In a pressure-decay leak tester, one manifold a station joins a fill valve, a vent valve and a pressure sensor to the faucet under test, at up to 0.8 MPa. Both valves are bought cartridges with a G1/4 thread, a 24 mm body and a seat of their own. Below the face on which a valve seats, its cross holes lie at 12 mm, its O-ring at 19.5 mm and the end of its 7.9 mm nose at 22.5 mm; air passes between nose and cross holes. Supply, faucet line, sensor and exhaust silencer each have a G1/8 thread. The manifold is screwed to a 5 mm aluminium plate with M4 threads, in a dry cabinet. A drop of 2 mbar must be found, so leak paths and trapped volume should be few and small. Volume: 90 a year.

Few leak paths means one solid block with drilled ways and no plugs. It is milled from 6061-T6 aluminium, 80 × 44 × 38 mm.

The valves stand side by side on top at 28 mm pitch, which leaves 4 mm between their bodies. Under each thread is a chamber, then an 8 mm H7 bore for the O-ring on the nose. The 118° cone above it is by itself too blunt to lead the ring in: the ring is 8.6 mm across on its nose, would land on the bore's sharp edge and could be cut. Supply air could then leak into the faucet's side and hide a drop. So the bore's mouth has a lead-in at 20° to the axis, from 9 mm down to 8 mm and 1.4 mm long, whose edges are polished round after milling; it ends 17.2 mm below the top, clear above the ring. Since the valves bring their own seats, the block has none to finish.

One 5 mm gallery, 12 mm below the top, meets both valves' cross holes and runs out to the faucet's port; a 4 mm hole joins the sensor to it. Supply and exhaust enter 28 mm below the top, under the noses. Every cross hole starts at a G1/8 port, so none has to be closed afterwards.

Two M4 screws pass through opposite corners. The valve bores are milled, and the cross holes and ports cut in a jig.

The part in build123d (millimetres):

```python
"""Test block. It has no seats: each valve brings its own, and seals with an O-ring in the bore under its chamber.

z = 0 is the face on the plate; the valves seat on the top, z = 38.
"""

from build123d import *

LEFT, RIGHT, FRONT, BACK, DOWN, UP = (Vector(*v) for v in ((-1, 0, 0), (1, 0, 0), (0, -1, 0), (0, 1, 0), (0, 0, -1), (0, 0, 1)))
LOW, HIGH = (Align.CENTER, Align.CENTER, Align.MIN), (Align.CENTER, Align.CENTER, Align.MAX)
SIDES = (-1, 1)
G18 = 9.73
G18_DRILL = 8.8
G14 = 13.16
G14_DRILL = 11.8
M4_CLEAR = 4.5
TEST_L, TEST_W, TEST_H, TEST_SCREW = 80, 44, 38, (32, 15)
TEST_VALVE_X, TEST_CHAMBER_Z, TEST_INLET_Z, TEST_OUTLET_Z, TEST_GALLERY, TEST_WAY = 14, 23, 10, 26, 5, 4
VALVE_BORE, VALVE_BORE_Z = 8, 14  # for the O-ring on a valve's nose
RING_LEAD_D, RING_LEAD_H = 9.6, 2.2  # the ring's lead-in, 20° to the axis, measured from the chamber's end; it leaves the 118° cone at 9
G18_DEPTH, G14_DEPTH, PORT_RUNOUT = 7.5, 9, 2.5


def facing(point, normal, x=None):
    """The place at point whose z is normal."""
    return Location(Plane(Vector(*point), x_dir=x or (RIGHT if abs(normal.X) < 0.5 else BACK), z_dir=normal))


def holes(points, d, depth, face=UP):
    """Holes that start at points on the face that looks that way."""
    with Locations(*[facing(p, face) for p in points]):
        Cylinder(d / 2, depth, align=HIGH, mode=Mode.SUBTRACT)


TEST_PASSAGES = [
    ((-TEST_L / 2, 0, TEST_INLET_Z), LEFT, TEST_GALLERY, TEST_L / 2 - TEST_VALVE_X),  # inlet, under the fill valve's nose
    ((TEST_L / 2, 0, TEST_OUTLET_Z), RIGHT, TEST_GALLERY, TEST_L / 2 + TEST_VALVE_X - 4),  # outlet, through both valves' chambers
    ((0, -TEST_W / 2, TEST_OUTLET_Z), FRONT, TEST_WAY, TEST_W / 2),  # sensor
    ((TEST_VALVE_X, TEST_W / 2, TEST_INLET_Z), BACK, TEST_GALLERY, TEST_W / 2),  # exhaust, under the vent valve's nose
]

valves = [(s * TEST_VALVE_X, 0, TEST_H) for s in SIDES]
with BuildPart() as test:
    Box(TEST_L, TEST_W, TEST_H, align=LOW)
    holes(valves, G14, G14_DEPTH)
    holes(valves, G14_DRILL, TEST_H - TEST_CHAMBER_Z)
    with Locations(*[(x, y, TEST_CHAMBER_Z) for x, y, _ in valves]):
        CounterSinkHole(VALVE_BORE / 2, G14_DRILL / 2, TEST_CHAMBER_Z - VALVE_BORE_Z, counter_sink_angle=118)  # H7
        Cone(VALVE_BORE / 2, RING_LEAD_D / 2, RING_LEAD_H, align=HIGH, mode=Mode.SUBTRACT)  # both its edges are polished round
    holes(valves, TEST_WAY, TEST_H - TEST_INLET_Z)
    for mouth, face, d, depth in TEST_PASSAGES:
        holes([mouth], d, depth, face)
        holes([mouth], G18, G18_DEPTH, face)
        holes([mouth], G18_DRILL, G18_DEPTH + PORT_RUNOUT, face)
    holes([(s * TEST_SCREW[0], s * TEST_SCREW[1], TEST_H) for s in SIDES], M4_CLEAR, TEST_H)

result = test.part
```
